Where a stunt scooter's crossbar meets its upright, each corner needs a brace that also closes the corner, so nothing can catch in it. One each side: 40,000 a year.

The datum is the crossbar's centre above the upright. The upright is a 32 mm round tube that narrows to about 23 mm fore and aft over its last 12 mm. The crossbar is a 22.2 mm tube; it curves up from the middle at 110 mm radius and from 34 mm out rises straight at 18 degrees. Both tubes are weldable steel. A 4 mm hole in each side of the upright, 25 mm below the datum, vents the closed corner into the tube during welding. The hands start 108 mm out, so please stay within 90 mm.

A rider's 250 N on a grip acts 183 mm out, about 46 N m at the centre. The braced bar is painted and lives outdoors.

I fill the corner with a hollow saddle: two flat cheeks joined by a round back, blanked and pressed from 1.2 mm DC01. That soft drawing steel takes the double curve and welds to both tubes.

The cheeks are 22.4 mm apart inside, so they slip over the crossbar with 0.1 mm each side. They reach up to the tube's mid-height, where the weld runs along its flanks. Against the upright's round part they stop 0.5 mm short, for a butt weld.

The back sweeps through 72 degrees at 65 mm radius. It leaves the upright 60 mm below the crossbar's centre and runs into the crossbar's slope about 62 mm out, so the load passes over gradually and the hands stay clear. The tip is rounded at 8 mm. Fore and aft halves are alike, so turning the piece round makes it fit the other corner, and one set of tools does both.

The model, in FreeCAD:

```python
"""Gusset. The origin is the centre of its curved back, 82.3 mm out from the crossbar's centre and 60.3 mm below it; z points up into the corner, 54 degrees off the upright."""

import FreeCAD as App
import Part
from FreeCAD import Vector
from math import cos, radians, sin, sqrt, tan

STEM_D = 32
BAR_ANGLE = 18
BAR_BEND_R = 110
BAR_D = 22.2
ELBOW = BAR_BEND_R * tan(radians(BAR_ANGLE / 2))
GUSSET_T, GUSSET_R, GUSSET_PLAY = 1.2, 65, 0.1
GUSSET_TOE, GUSSET_TIP_R, WELD_GAP = 26, 8, 0.5
GUSSET_IN = BAR_D / 2 + GUSSET_PLAY
GUSSET_SPINE = GUSSET_R + GUSSET_T + GUSSET_IN
GUSSET_Y = STEM_D / 2 + GUSSET_PLAY + GUSSET_T + GUSSET_R
GUSSET_Z = BAR_BEND_R + (GUSSET_Y * sin(radians(BAR_ANGLE)) - BAR_BEND_R - GUSSET_SPINE) / cos(radians(BAR_ANGLE))
GUSSET_TILT = (90 + BAR_ANGLE) / 2
X_AXIS = Vector(1, 0, 0)
GUSSET = App.Placement(Vector(0, GUSSET_Y, GUSSET_Z), App.Rotation(X_AXIS, GUSSET_TILT))

tip = GUSSET * App.Placement(Vector(0, 0, 0), App.Rotation(X_AXIS, BAR_ANGLE - GUSSET_TILT))
heel = sqrt(STEM_D**2 / 4 - GUSSET_IN**2) + WELD_GAP

# U section, open away from the axis it is revolved about
outer = GUSSET_IN + GUSSET_T
top = GUSSET_SPINE + GUSSET_R
a = Vector(-outer, 0, top)
b = Vector(-outer, 0, GUSSET_SPINE)
c = Vector(outer, 0, GUSSET_SPINE)
d = Vector(outer, 0, top)
e = Vector(GUSSET_IN, 0, top)
f = Vector(GUSSET_IN, 0, GUSSET_SPINE)
g = Vector(-GUSSET_IN, 0, GUSSET_SPINE)
h = Vector(-GUSSET_IN, 0, top)
section = Part.Face(
    Part.Wire(
        [
            Part.LineSegment(a, b).toShape(),
            Part.Arc(b, Vector(0, 0, GUSSET_SPINE - outer), c).toShape(),
            Part.LineSegment(c, d).toShape(),
            Part.LineSegment(d, e).toShape(),
            Part.LineSegment(e, f).toShape(),
            Part.Arc(f, Vector(0, 0, GUSSET_SPINE - GUSSET_IN), g).toShape(),
            Part.LineSegment(g, h).toShape(),
            Part.LineSegment(h, a).toShape(),
        ]
    )
)
section.rotate(Vector(0, 0, 0), X_AXIS, BAR_ANGLE - GUSSET_TILT)
gusset = section.revolve(Vector(0, 0, 0), X_AXIS, 90 - BAR_ANGLE)

# laps the crossbar to its middle and butts against the stem
end = tip.multVec(Vector(0, 0, GUSSET_SPINE))
outline = [
    Vector(-STEM_D, y, z)
    for y, z in [
        (STEM_D / 2 + WELD_GAP, GUSSET_Z),
        (GUSSET_Y, GUSSET_Z),
        (end.y, end.z),
        (ELBOW, 0),
        (heel, 0),
        (heel, GUSSET_Z + GUSSET_TOE),
    ]
]
trim = Part.Face(Part.makePolygon(outline + outline[:1])).extrude(Vector(2 * STEM_D, 0, 0))
tip_edge = max(trim.Edges, key=lambda edge: edge.CenterOfMass.z)
trim = trim.makeFillet(GUSSET_TIP_R, [tip_edge])
trim.Placement = GUSSET.inverse()

result = gusset.common(trim)
Part.show(result)
```
